- Joins two neighbouring AA cells in series: the plus end of one to the minus end of the next.
- Datum: midway between the two cells' axes, at the wall behind the plate; z toward the cells. The axes are at x = ±7.7.
- At x = -7.7 it meets a nub about 5 mm across. At x = 7.7 it carries a coil spring of 4.8 outside and 3.8 inside diameter, soldered on, which presses with 5 N.
- It slides from below into a plastic slot 29.6 wide and 1 deep; the lips in front leave 26.4 open. The room in height is 15.2.
- Those widths are at the slot's roof, 7.8 above the cells' axes. The slot's sides and lips widen downward with 1° of draft and end 0.2 below the axes. Between neighbouring plates a divider runs on down to the cover; its face is 14.85 from the plate's middle at the roof and draws back with 0.5° of draft. The plate with y up has a divider at both ends, the others at one. Of a car's three plates, one sits with y up and two with y down.
- The battery cover closes the slot, but the plate must also stay put with the cover off.
- Carries up to 1.2 A for moments, in a toy that sees damp hands.
- 60,000 a year, three to a car.

One stamping in 0.5 mm DC01 steel, nickel plated, makes the whole link. At 60,000 a year a progressive tool suits it, and the nickel takes solder.

The plate is 29 x 14.6, so it slides freely in the 29.6 slot. Four pointed barbs, two at each end, bring it to 30 mm over the points. The upper two, 4.3 mm below the roof, hold the plate while the cover is off: draft has widened the slot by 0.075 mm a side there, so each bites 0.2 - 0.075 = about 0.12 mm. The lower two, 11.3 mm below the roof, lie beneath the lips. Where there is a divider they bite 15 - 14.85 - 0.10 = about 0.05 mm into it, and elsewhere nothing, but they become the upper two where the plate sits the other way up.

On the plus side a hollow pip, 1 mm high, meets the nub at its middle. On the minus side a collar is drawn up, 3.7 mm across and 0.8 high. It enters the spring's 3.8 mm bore and centres the end turn for soldering, so the coil stands on the cell's axis without a jig of its own.

CAD program (FreeCAD, mm):

```python
"""Link plate."""

"""A plate in XY with a pip for a cell's nub and a drawn collar for a spring; it has barbs."""

import FreeCAD as App
import Part
from FreeCAD import Vector

CELL_PITCH = 15.4
PLATE_T, PLATE_W, PLATE_H, PLATE_CORNER = 0.5, 13.6, 14.6, 1
PIP_D, PIP_H, SEAT_D, SEAT_H = 3, 1, 3.7, 0.8  # the seat centres a spring, whose end turn is soldered round it
LINK_W = PLATE_W + CELL_PITCH
BARB_Y, BARB_H, BARB_W = 3.5, 0.5, 2  # teeth that bite the slot and keep a link plate in
width = LINK_W
pip_x = -CELL_PITCH / 2
seat_x = CELL_PITCH / 2

plate = Part.makeBox(width, PLATE_H, PLATE_T, Vector(-width / 2, -PLATE_H / 2, 0))
corners = [e for e in plate.Edges if e.BoundBox.ZLength > PLATE_T / 2]
plate = plate.makeFillet(PLATE_CORNER, corners)

barbs = []
for x in (-width / 2, width / 2):
    for y in (-BARB_Y, BARB_Y):
        outline = Part.makePolygon([
            Vector(x + BARB_H, y, 0),
            Vector(x, y + BARB_W / 2, 0),
            Vector(x - BARB_H, y, 0),
            Vector(x, y - BARB_W / 2, 0),
            Vector(x + BARB_H, y, 0),
        ])
        barbs.append(Part.Face(outline).extrude(Vector(0, 0, PLATE_T)))
plate = plate.multiFuse(barbs).removeSplitter()

pip = Part.makeCone(PIP_D / 2 + PIP_H, PIP_D / 2, PIP_H, Vector(pip_x, 0, PLATE_T))
pip_hollow = Part.makeCone(PIP_D / 2 + PIP_H, PIP_D / 2, PIP_H, Vector(pip_x, 0, 0))
plate = plate.fuse(pip).cut(pip_hollow)

seat = Part.makeCylinder(SEAT_D / 2, PLATE_T + SEAT_H, Vector(seat_x, 0, 0))
seat_hole = Part.makeCylinder((SEAT_D - PLATE_T) / 2, PLATE_T + SEAT_H, Vector(seat_x, 0, 0))
plate = plate.fuse(seat).cut(seat_hole)

result = plate.removeSplitter()
Part.show(result)
```
